This is the side wall of a robot's steel cap, 150 a year. The cap's top sheet exists, 1.5 mm thick; heights are below its upper face, x is forward of the drive axle.

The top follows the cabinet's plan, 5 mm outside it. It is level up to x = 132 mm, then slopes down at 30° from upright to x = 220, where it is 152 mm lower. At the rear it has its own flange, 33 mm deep, between the rear chamfers; it ends 3 mm short of each corner.

The cabinet is eight-sided, 430 long and 440 mm wide, with front chamfers of 85 × 92 mm and rear ones of 44 × 44 mm. Its upper edge lies at 8 mm on sides and rear. Along the front chamfers it falls from 21 to 164 mm, and it runs level across the front.

Cover that edge by at least 20 mm, so that wiping water stays out. Trolleys will knock against it.

The wall goes round seven of the eight sides, since the top closes the rear itself. I make it from one strip of 1.5 mm DC01, about 1.25 m long, with six bends. Separate plates would put a weld on every visible corner.

Its outer face stands 5 mm outside the cabinet, which leaves 3.5 mm of air between the sheets, so water drips off instead of creeping in.

The lower edge lies 33 mm down along the sides and covers the cabinet by 25 mm. Toward the front it steps down, falls along the chamfers and reaches 186 mm at the nose, 22 mm below the cabinet's edge.

The upper edge follows the underside of the slope, with a relief where the top sheet bends. All these edges are straight cuts in the flat blank, so the laser makes them at no extra step. The strip is then welded to the top, ground flush and powder coated with it.

At the rear the strip's ends run 1.5 mm past the corners. Ending 2 mm short of them, they would leave a slot of 3.5 mm to the top's flange, too wide for a plain weld in 1.5 mm sheet. Now the gap is 0.9 mm at the outer face and is welded from outside. The ends stand 1 mm proud of the flange, and are ground flush with the weld. The notch that stays open in the top at each of these corners, 3 × 4 mm at most, is filled with weld over a copper backing.

CAD program (build123d, mm):

```python
"""Cap skirt. Heights in the code are above the floor; the solid's z = 0 lies at the nose's lower edge, 186 below the top's upper face, with z up."""

import math
from build123d import *

HALF_L, HALF_W = 215, 220
FRONT_CUT_X, FRONT_CUT_Y = 85, 92  # front chamfers
REAR_CUT = 44  # rear chamfers
SKIN = 1.5  # sheet of all covers; every bend has an inner radius of one thickness
SEAM = 0.5
CAP_TOP, CAP_LOW, CAP_PROUD, SLOPE = 966, 933, 5, 30
KNEE_X, KNEE_LOW, NOSE_LOW = 116, 903, 780
X, Y, Z = Vector(1, 0, 0), Vector(0, 1, 0), Vector(0, 0, 1)
REAR_RIGHT, RIGHT, FRONT_RIGHT, FRONT, FRONT_LEFT, LEFT, REAR_LEFT, REAR = range(8)
CHAMFERS = ((FRONT_RIGHT, 1), (FRONT_LEFT, -1))  # each with the way along it that leads to the front


def sin(degrees):
    return math.sin(math.radians(degrees))


def cos(degrees):
    return math.cos(math.radians(degrees))


def shifted(points, by, closed=False):
    """A polyline moved to its left, with mitred corners."""
    points = [Vector(p) for p in points]
    lefts = [Z.cross((b - a).normalized()) for a, b in zip(points, points[1:] + points[:closed])]
    pairs = zip(lefts[-1:] + lefts, lefts) if closed else zip(lefts[:1] + lefts, lefts + lefts[-1:])
    return [tuple(p + (a + b) * by / (1 + a.dot(b)))[:2] for p, (a, b) in zip(points, pairs)]


def outline(inset=0):
    """The eight corners of the plan, anticlockwise from the rear right."""
    right = [(-HALF_L, REAR_CUT - HALF_W), (REAR_CUT - HALF_L, -HALF_W), (HALF_L - FRONT_CUT_X, -HALF_W), (HALF_L, FRONT_CUT_Y - HALF_W)]
    return shifted(right + [(x, -y) for x, y in right[::-1]], inset, closed=True)


def side(k, datum=0, inset=0):
    """The outer face of side k: x along it from its middle, y the height above the floor, z outward. datum: the height of the piece's origin."""
    a, b = Vector(outline(inset)[k]), Vector(outline(inset)[(k + 1) % 8])
    return Plane((a + b) / 2 - Z * datum, b - a, (b - a).cross(Z))


def section(points, t, plane=Plane.XY):
    """The section of a bent sheet that lies to the left of a polyline."""
    ways = [Vector(b) - Vector(a) for a, b in zip(points, points[1:])]
    left = [a.cross(b).Z > 0 for a, b in zip(ways, ways[1:])]
    with BuildSketch(plane) as sketch:
        with BuildLine():
            FilletPolyline(points, radius=[2 * t if turn else t for turn in left])
            FilletPolyline(far := shifted(points, t), radius=[t if turn else 2 * t for turn in left])
            Line(points[0], far[0])
            Line(points[-1], far[-1])
        make_face()
    return sketch.sketch


RIDGE_X, NOSE_X = outline(-CAP_PROUD)[2][0], HALF_L + CAP_PROUD  # the cap's slope runs between them
SLOPE_L = (NOSE_X - RIDGE_X) / sin(SLOPE)


def ramp(datum, inset, start, end, way):
    """Cuts a wall away above (1) or below (-1) a line that falls along both front chamfers and runs level across the front."""
    half = math.dist(*outline(inset)[2:4]) / 2 - SKIN
    far = end + way * HALF_W
    for k, s in CHAMFERS:
        with BuildSketch(side(k, datum, inset)) as sketch:
            Polygon(*[(s * u, z) for u, z in ((-half, start), (half, end), (half + 30, end), (half + 30, far), (-half, far))], align=None)
        extrude(sketch.sketch, amount=10, both=True, mode=Mode.SUBTRACT)
    with BuildSketch(side(FRONT, datum, inset)) as sketch:
        with Locations((0, (end + far) / 2)):
            Rectangle(2 * (HALF_W - FRONT_CUT_Y) - 8, HALF_W)
    extrude(sketch.sketch, amount=10, both=True, mode=Mode.SUBTRACT)


corners, top = outline(-CAP_PROUD), CAP_TOP - SKIN
ends = [tuple(Vector(corners[k]) - (Vector(corners[j]) - Vector(corners[k])).normalized() * SKIN)[:2] for k, j in ((0, 1), (7, 6))]  # past the rear corners, to be welded to the top's flange and ground flush
nose = CAP_TOP - SLOPE_L * cos(SLOPE) - SKIN / sin(SLOPE)
step = RIDGE_X - 2 * SKIN
with BuildPart() as skirt:
    extrude(section([ends[0], *corners[1:7], ends[1]], SKIN), amount=top - NOSE_LOW, dir=Z)
    with BuildSketch(Plane((0, 0, -NOSE_LOW), X, -Y)):
        Polygon((-2 * HALF_L, NOSE_LOW), (step, NOSE_LOW), (step, KNEE_LOW), (KNEE_X, CAP_LOW), (-2 * HALF_L, CAP_LOW), align=None)
        with Locations((step, top - 2 * SKIN - SEAM)):  # relief under the top's bend
            Rectangle(HALF_L, 10, align=Align.MIN)
    extrude(amount=2 * HALF_W, both=True, mode=Mode.SUBTRACT)
    for k, s in CHAMFERS:
        with BuildSketch(side(k, NOSE_LOW, -CAP_PROUD)):
            with Locations((-s * (math.dist(*corners[2:4]) / 2 - SKIN + 10), NOSE_LOW)):
                Rectangle(20, 2 * (KNEE_LOW - NOSE_LOW))
        extrude(amount=10, both=True, mode=Mode.SUBTRACT)
    ramp(NOSE_LOW, -CAP_PROUD, KNEE_LOW, NOSE_LOW, -1)
    ramp(NOSE_LOW, -CAP_PROUD, top - 2 * SKIN - SEAM, nose, 1)

result = skirt.part
```
